- Keep rain and meltwater that run down a turning insulator post out of the bearing under it. The plate turns with the post, through 90°.
- Heights are from the upper face of the post's lever, on which the plate lies; radii are from the post's axis.
- The post's feet, within a 90 mm circle, stand on the plate. Two M10 bolts pass through it at 35 mm radius, in line with the lever's arm.
- In the middle an 18 mm spindle end stands 4 mm high, with a 4 mm weld round it.
- The lever's arm, 30 mm wide and 3 mm thick, runs outward below the plate.
- Above the frame the bearing is 34 mm across, and its top is 9 mm down. Two lugs that turn with the lever reach 54 mm radius, 3 mm down. A fixed pin reaches 55.5 mm radius, 5.5 mm down.
- A coupling bar passes at 72 mm radius.
- 4,500 a year, for 25 years outdoors.

Water has to leave the post beyond the bearing, so the plate is a shallow dish, upside down. It is 1 mm DC01, a soft sheet that presses well. A laser-cut disc is dished, trimmed and pierced in one tool, then hot-dip galvanized, 45 µm thick. Outdoors zinc loses about 1.5 µm a year, so 25 years take 38 µm; zinc plating, about 12 µm thick, would be gone in 8 years.

The flat top carries the post's feet. Outside it the rim slopes down at 40° to a diameter of 122 mm, which stays 11 mm clear of the coupling bar. Its edge hangs about 8 mm below the lever's face, close to the level of the bearing's top. The slope starts at 103 mm diameter: that far out, it passes over the lugs and about 2 mm above the fixed pin.

A full rim would run into the lever's arm. The plate is therefore cut off straight, 45 mm from the axis on that side, which leaves 4.5 mm of metal beyond the bolt hole. The 28 mm hole in the middle clears the spindle's weld, which is 26 mm across.

The part in OpenSCAD (millimetres):

```openscad
// Turning plate. A dished disc that keeps rain off the bearing, cut back where the lever comes out.

$fn = 192;
eps = 0.01;

M10_CLEAR = 11;
BEAD_ROOM = 28;
DISH_D = 122;
DISH_TOP_D = 103;
DISH_SLOPE = 40;
DISH_T = 1;
DISH_BEND = 3;
DISH_CUT = 45;
BASE_BOLTS = 70;

// The centre of the bend, shared by both faces of the sheet.
bend = [DISH_TOP_D / 2 - (DISH_BEND + DISH_T / 2) * tan(DISH_SLOPE / 2), -DISH_BEND];

// One face of the sheet from the axis to the rim, with this radius at the bend.
function face(radius) = [
    [0, bend.y + radius],
    for (a = [0 : DISH_SLOPE / 16 : DISH_SLOPE]) bend + radius * [sin(a), cos(a)],
    [DISH_D / 2, bend.y + radius / cos(DISH_SLOPE) - (DISH_D / 2 - bend.x) * tan(DISH_SLOPE)]
];

function reversed(points) = [for (i = [len(points) - 1 : -1 : 0]) points[i]];

// The turning plate's section, with its rim trimmed upright.
module dish_section() {
    polygon(concat(face(DISH_BEND), reversed(face(DISH_BEND + DISH_T))));
}

module hole(d) {
    translate([0, 0, -eps])
        cylinder(d = d, h = DISH_T + 2 * eps);
}

difference() {
    rotate_extrude()
        dish_section();
    translate([DISH_CUT, -DISH_D / 2, -DISH_D / 2])
        cube(DISH_D);
    hole(BEAD_ROOM);
    for (x = [-1, 1] * BASE_BOLTS / 2)
        translate([x, 0, 0])
            hole(M10_CLEAR);
}
```
